Carry a mower's rear wheel and pass it up to 9 N·m from a gear motor. Measure along the axis from the chassis pad, outward positive, in mm.

- The motor's socket has a 12.1 bore from −11.5 outward, and a cross slot for a 4 × 20 pin at −5.
- Two bearings, 12 × 28 × 8, sit at 4 to 12 and 20 to 28. A shoulder in their housing stops the outer one at 28, and the motor's spigot, which ends at 3.7, stops the inner one.
- A rubber lip seal for a 12 mm shaft runs at 29 to 35.
- A washer, 10.5 × 30 × 2.5, lies at 38 to 40.5.
- The plastic wheel hub, bore 10.1, fills 40.5 to 51.5, with a slot for a 4 × 30 pin at 43.5.
- An M8 flange nut, 9.4 high, clamps the hub. A cap leaves room up to 62.7.

A step hits the wheel with up to 400 N at 37.5. Mud and water reach the outer end. 100,000 a year.

The lip seal needs a surface that never rusts, and the shape is all diameters, so the axle is turned from 303, a stainless steel that cuts freely.

A 15 mm collar fills the 8 mm between the bearings, and so locates the axle both ways without a circlip. Beyond the seal the shaft steps from 12 to 10 mm at 38. The washer rests on that step, and the nut clamps the hub against it. The 10 mm seat ends at 51, half a millimetre inside the hub's face, so the nut pulls on the hub and not on the axle's own shoulder. The M8 thread has a relief 2 mm wide, and ends at 62, clear of the cap.

Cross pins carry the torque. The hole for the wheel's pin is the weakest section for it: 9 N·m on about 130 mm³ gives 69 MPa. The knock acts only 13.5 mm beyond the outer bearing's middle, and bends the 12 mm shaft there with 5.4 N·m, or 32 MPa.

CAD program (CadQuery, mm):

```python
"""Axle."""

import cadquery as cq

AXLE_D, AXLE_FROM, AXLE_SHOULDER, AXLE_TO, AXLE_PINS, AXLE_BEARINGS = 12, -11, 51, 62, (-5, 43.5), (4, 20)  # from the pad's face
AXLE_THREAD = 8
WHEEL_SEAT_D = 10
WHEEL_STEP = 38

SHAFT_PRESS = 0.01
COLLAR_D, AXLE_R = 15, (AXLE_D + SHAFT_PRESS) / 2
RELIEF_D, RELIEF_W = 6.2, 2
AXLE_PROFILE = [(AXLE_D / 2 - 0.5, AXLE_FROM), (AXLE_R, AXLE_FROM + 0.5), (AXLE_R, AXLE_BEARINGS[0] + 8), (COLLAR_D / 2, AXLE_BEARINGS[0] + 8),
                (COLLAR_D / 2, AXLE_BEARINGS[1]), (AXLE_R, AXLE_BEARINGS[1]), (AXLE_R, WHEEL_STEP - 1), (AXLE_D / 2 - 0.2, WHEEL_STEP),
                (WHEEL_SEAT_D / 2, WHEEL_STEP), (WHEEL_SEAT_D / 2, AXLE_SHOULDER - 0.5), (WHEEL_SEAT_D / 2 - 0.5, AXLE_SHOULDER),
                (RELIEF_D / 2, AXLE_SHOULDER), (RELIEF_D / 2, AXLE_SHOULDER + RELIEF_W), (AXLE_THREAD / 2, AXLE_SHOULDER + RELIEF_W),
                (AXLE_THREAD / 2, AXLE_TO - 1), (AXLE_THREAD / 2 - 1, AXLE_TO)]

axle = (
    cq.Workplane("XZ")
    .polyline([(0, AXLE_FROM), *AXLE_PROFILE, (0, AXLE_TO)])
    .close()
    .revolve(360, (0, 0), (0, 1))
)
pins = cq.Workplane("YZ").pushPoints([(0, z) for z in AXLE_PINS]).circle(4 / 2).extrude(8, both=True)

result = axle.cut(pins)
```
